On a gripper's control box one push button lets go of the roll, and it must not be pressed by a passing hand or sleeve. Sizes are from the box's side face and top. The button's centre is 19 mm in; its collar is 26 mm across and it stands 10 mm high. The next button's collar begins 44 mm in and must stay free. The side face has two M4 holes 20 mm apart, 12 mm below the top; the point midway between them is 1 mm along the face from the button's centre. A finger still has to reach the button on purpose. Only 20 are needed a year.

A knock comes from above or from the neighbouring button, so the guard needs a roof and one inner wall, with the ends left open for a finger. A strip 36 mm wide, bent twice, gives exactly that.

The long leg is screwed to the box's side. The roof's underside lies 39 mm above the box, which leaves 29 mm over the button. The short leg comes down between the two buttons, 7 mm from this one's collar and 3 mm from the next, and ends 1 mm above the box so that it doesn't rub the paint.

I use 2 mm 5052-H32 sheet, which bends to a 2 mm inside radius without cracking. The laser cuts the blank and both holes, and the brake bends the short leg first. Yellow powder coat marks the button out.

The model, in build123d:

```python
"""Button guard. x = 0 is midway between the screw holes, y = 0 is the box's side face with y running inward, and z = 0 is the long leg's lower edge, 20 mm below the box's top."""

import math
from collections import namedtuple
from functools import cache
from build123d import *

DOWN = (Align.CENTER, Align.CENTER, Align.MAX)
PLUS_Z = (0, 0, 1)
MINUS_Y = (0, -1, 0)
MINUS_Z = (0, 0, -1)
BOTH = (-1, 1)  # either way from the middle
PITCH = {4: 0.7, 5: 0.8, 6: 1, 8: 1.25, 10: 1.5, 12: 1.75, 16: 1.5, 22: 1, 9.73: 0.907}
TAP_DRILL = {4: 3.3, 5: 4.2, 6: 5, 8: 6.8, 10: 8.5, 12: 10.2, 16: 14.5, 9.73: 8.8}
CLEAR = {4: 4.5, 5: 5.5, 6: 6.6, 8: 9, 10: 11}
Holes = namedtuple("Holes", "spots d depth kind way counter sink", defaults=("drill", MINUS_Z, None, None))
STATION_H = 40
GUARD_T = 2
GUARD_W = 36
GUARD_SPAN = 39
GUARD_H = 61
GUARD_Z = 20
GUARD_HOLE_SPAN = 20
GUARD_HOLE_Z = 8


def place(origin=(0, 0, 0), z=PLUS_Z, x=None):
    return Plane(origin=origin, x_dir=x, z_dir=z).location


def outline(corners, radius=0):
    """A polygon of corners (x, y) or (x, y, fillet radius)."""
    with BuildSketch() as shape:
        Polygon(*[corner[:2] for corner in corners], align=None)
        for x, y, *own in corners:
            if own or radius:
                fillet(shape.vertices().sort_by_distance((x, y, 0))[0], own[0] if own else radius)
    return shape.sketch


def grid(span_x, span_y, z, x=0, y=0):
    return [(x + i * span_x / 2, y + j * span_y / 2, z) for i in (BOTH if span_x else [0]) for j in (BOTH if span_y else [0])]


def pilot_depth(holes):
    """A blind thread's tap drill goes three pitches deeper."""
    return holes.depth + math.ceil(3 * PITCH[holes.d])


def drill(*groups):
    """Cuts groups of holes into the part that is being built. Kinds: drill, passage (with the drill's point), ream, chamfer, tap (through), blind tap."""
    for holes in groups:
        with Locations(*[place(spot, -Vector(holes.way)) for spot in holes.spots]):
            Cylinder(holes.d / 2, holes.depth, align=DOWN, mode=Mode.SUBTRACT)
            if holes.kind == "blind tap":
                Cylinder(TAP_DRILL[holes.d] / 2, pilot_depth(holes), align=DOWN, mode=Mode.SUBTRACT)
            if holes.kind == "passage":
                with Locations((0, 0, -holes.depth)):
                    Cone(0, holes.d / 2, 0.3 * holes.d, align=DOWN, mode=Mode.SUBTRACT)
            if holes.counter:
                Cylinder(holes.counter[0] / 2, holes.counter[1], align=DOWN, mode=Mode.SUBTRACT)
            if holes.sink:
                Cone(holes.d / 2, holes.sink / 2, (holes.sink - holes.d) / 2, align=DOWN, mode=Mode.SUBTRACT)


GUARD_BEND, GUARD_FOOT = GUARD_T, STATION_H - GUARD_Z + 1
GUARD_HOLES = Holes(grid(GUARD_HOLE_SPAN, 0, GUARD_HOLE_Z), CLEAR[4], GUARD_T, way=MINUS_Y)


@cache
def make_button_guard():
    under, outer, round_outside = GUARD_H - GUARD_T, GUARD_SPAN + GUARD_T, GUARD_BEND + GUARD_T
    section = [(-GUARD_T, 0), (0, 0), (0, under, GUARD_BEND), (GUARD_SPAN, under, GUARD_BEND), (GUARD_SPAN, GUARD_FOOT), (outer, GUARD_FOOT), (outer, GUARD_H, round_outside), (-GUARD_T, GUARD_H, round_outside)]
    with BuildPart() as guard:
        with BuildSketch(Plane.YZ):
            add(outline(section))
        extrude(amount=GUARD_W / 2, both=True)
        drill(GUARD_HOLES)
    return guard.part


result = make_button_guard()
```
